- Carries a closed steel equipment case in a 19-inch rack. Two a machine, 80 a year.
- The case is 410 wide, stands centred and weighs up to 15 kg. It slides in from the front over the shelf.
- Uprights on both sides leave an opening of 490, which may come out slightly tight after welding.
- Each side is bolted through two uprights with M6, 180 apart front to rear, 14 below the case's underside. Nuts go on from beneath.
- A cable bundle rises through the shelf on the left. Its rubber grommet needs an oblong hole of 56 x 28 in 1.5 sheet, long side front to rear, centred on the rear bolt and 21.5 from the upright's face.
- Available depth: 450. Dry indoor air; no paint wanted on the sliding face.

Galvanised sheet needs no paint, and 1.5 is the thickness that the grommet grips. The case is stiff, so its weight comes down near its two lower edges, about 45 from the shelf's sides. That is 75 N x 45 mm = 3.4 N m a side, or some 20 MPa across the 410 depth.

Both sides are folded down by 26. The lips take the 6.6 bolt holes, 14 below the top, and leave the top flat for the case to slide on. Front and rear edges stay unfolded.

The shelf is 489 wide, 0.5 less than the opening at each side. Shim rings fill that space, and a thinner or thicker ring suits a frame that has pulled in the welding.

The bolts lie 52 and 232 behind the front edge. The grommet's hole stays 4 clear of the left bend, so folding doesn't distort it.

CAD program (OpenSCAD, mm):

```openscad
// Long shelf.

$fn = 96;

RACK_OPENING = 490;
UPRIGHT_YS = [112, 292];
SHEET = 1.5;
SHELF_LIP = 26;
SHELF_BOLT = 14;
SHELF_SHIM = 0.5;  // chosen to suit the welded uprights
LONG_SHELF = [60, 470];
GROMMET_AT = [-223.5, UPRIGHT_YS[1]];
GROMMET_HOLE = [56, 28];
eps = 0.01;

// A rectangle standing on y = 0 with its lower corners rounded.
module trough(wide, high, r) {
    hull() {
        for (s = [-1, 1])
            translate([s * (wide / 2 - r), r]) circle(r);
        translate([-wide / 2, high - 1]) square([wide, 1]);
    }
}

// Sheet on z = 0 with lips bent up at -x and +x; the inside radius is one thickness.
module pan(wide, deep, t, lip) {
    rotate([90, 0, 0])
        linear_extrude(deep, center = true)
            difference() {
                trough(wide, lip, 2 * t);
                translate([0, t]) trough(wide - 2 * t, lip, t);
            }
}

// Its top lies on z = 0 and its lips point to +z; y runs toward the front.
module shelf(span) {
    middle = (span[0] + span[1]) / 2;
    difference() {
        pan(RACK_OPENING - 2 * SHELF_SHIM, span[1] - span[0], SHEET, SHELF_LIP);
        for (y = UPRIGHT_YS)
            translate([-RACK_OPENING / 2, middle - y, SHELF_BOLT])
                rotate([0, 90, 0]) cylinder(d = 6.6, h = RACK_OPENING);
    }
}

// The grommet's hole.
module oblong(centre, z0, z1) {
    translate([centre[0], centre[1], z0])
        linear_extrude(z1 - z0)
            hull()
                for (s = [-1, 1])
                    translate([0, s * (GROMMET_HOLE[0] - GROMMET_HOLE[1]) / 2])
                        circle(d = GROMMET_HOLE[1]);
}

difference() {
    shelf(LONG_SHELF);
    oblong([GROMMET_AT[0], (LONG_SHELF[0] + LONG_SHELF[1]) / 2 - GROMMET_AT[1]], -eps, SHEET + eps);
}
```
